Design the sheet for a servo motor's stator core, a stack 105 mm long. All sizes are about the shaft axis.

A six-pole magnet rotor, 56.6 mm across, turns inside with a gap of 0.7 mm. Its field in the gap is up to 0.85 T with cold magnets, over 50° of each pole, and alternates at up to 185 Hz. There are 18 slots, each with one coil side of 111 round wires, 0.63 mm bare, which are drawn in from the bore. The slots are lined with 0.3 mm film.

Outside, an aluminium housing with a 104 mm M7 bore is shrunk on. It needs 0.16 to 0.24 mm of grip when cold, as it loses 0.13 mm when hot. The sheets must be joined into a firm stack before winding, with nothing standing out of the rim.

We need 630,000 sheets a year.

At 185 Hz, 0.5 mm sheet of M400-50A keeps eddy losses moderate. A progressive die stamps the 630,000 a year.

The teeth have parallel flanks, 5.6 mm apart, so they carry the same flux density all along. A slot pitch at the 58 mm bore is 10.1 mm, so a tooth sees 0.85 × 10.1 / 5.6 = 1.5 T. Behind the slots, the 7.6 mm of steel left after grinding carries half a pole at about 1.4 T.

Each slot runs from radius 30 to 44.5 mm and widens outwards. Lined, it leaves about 94 mm² for 34.6 mm² of copper, which is loose enough to draw in. The mouth is 2.6 mm wide, so the wires pass a few at a time.

The rim is stamped at 104.48 mm. It is ground to 104.18 mm js7 once the stack is welded, because a stamped rim varies too much for this shrink fit. That takes off 0.15 mm a side. A sheet stamped at 104.18 mm would leave nothing to grind, and any cut would come off the 0.16 mm of least grip. Six grooves of 1.5 mm radius take the weld seams below the rim. They lie behind teeth, away from the slot floors.

The part in FreeCAD (millimetres):

```python
"""Stator lamination."""

import math

import FreeCAD as App
import Part
from FreeCAD import Vector

SHEET_T = 0.5
STATOR_D, STATOR_BORE, SHRINK_FIT = 104, 58, 0.18
SLOTS, TOOTH_W, SLOT_MOUTH, SLOT_TOP, SLOT_FLOOR, SLOT_R = 18, 5.6, 2.6, 30, 44.5, 2
SEAMS, SEAM_R = 6, 1.5  # grooves along the back of the stack

Z = Vector(0, 0, 1)


def lean(height, angle):
    return height * math.tan(math.radians(angle))


SLOT_FLARE = 180 / SLOTS


def slot_half_width(at):
    """The teeth have parallel flanks, so the slots widen outward."""
    return lean(at, SLOT_FLARE) - TOOTH_W / 2 / math.cos(math.radians(SLOT_FLARE))


def slot_outline(top):
    """The slot that lies along x, from top to its floor."""
    points = [
        Vector(at, side * slot_half_width(at), 0)
        for at, side in ((top, -1), (SLOT_FLOOR, -1), (SLOT_FLOOR, 1), (top, 1))
    ]
    slot = Part.Face(Part.makePolygon(points + points[:1])).extrude(Z * SHEET_T)
    floor_corners = [
        e for e in slot.Edges
        if e.BoundBox.ZLength > SHEET_T / 2 and e.CenterOfMass.x > SLOT_FLOOR - 0.01
    ]
    return slot.makeFillet(SLOT_R, floor_corners)


def stator_slot():
    # its mouth opens into the bore
    mouth = Part.makeBox(TOOTH_W, SLOT_MOUTH, SHEET_T, Vector(SLOT_TOP - TOOTH_W / 2, -SLOT_MOUTH / 2, 0))
    return slot_outline(SLOT_TOP).fuse(mouth).removeSplitter()


grind_stock = 0.15  # on the radius; the rim is drawn as stamped, and the welded stack is ground to STATOR_D + SHRINK_FIT

# the rim's seam edge falls in a groove
lamination = Part.makeCylinder((STATOR_D + SHRINK_FIT) / 2 + grind_stock, SHEET_T).rotated(Vector(), Z, SLOT_FLARE)
lamination = lamination.cut(Part.makeCylinder(STATOR_BORE / 2, SHEET_T))

slot = stator_slot()
slots = [slot.rotated(Vector(), Z, i * 360 / SLOTS) for i in range(SLOTS)]

seam = Part.makeCylinder(SEAM_R, SHEET_T, Vector(STATOR_D / 2, 0, 0))
seams = [seam.rotated(Vector(), Z, SLOT_FLARE + i * 360 / SEAMS) for i in range(SEAMS)]

lamination = lamination.cut(slots + seams)

result = lamination
Part.show(result)
```
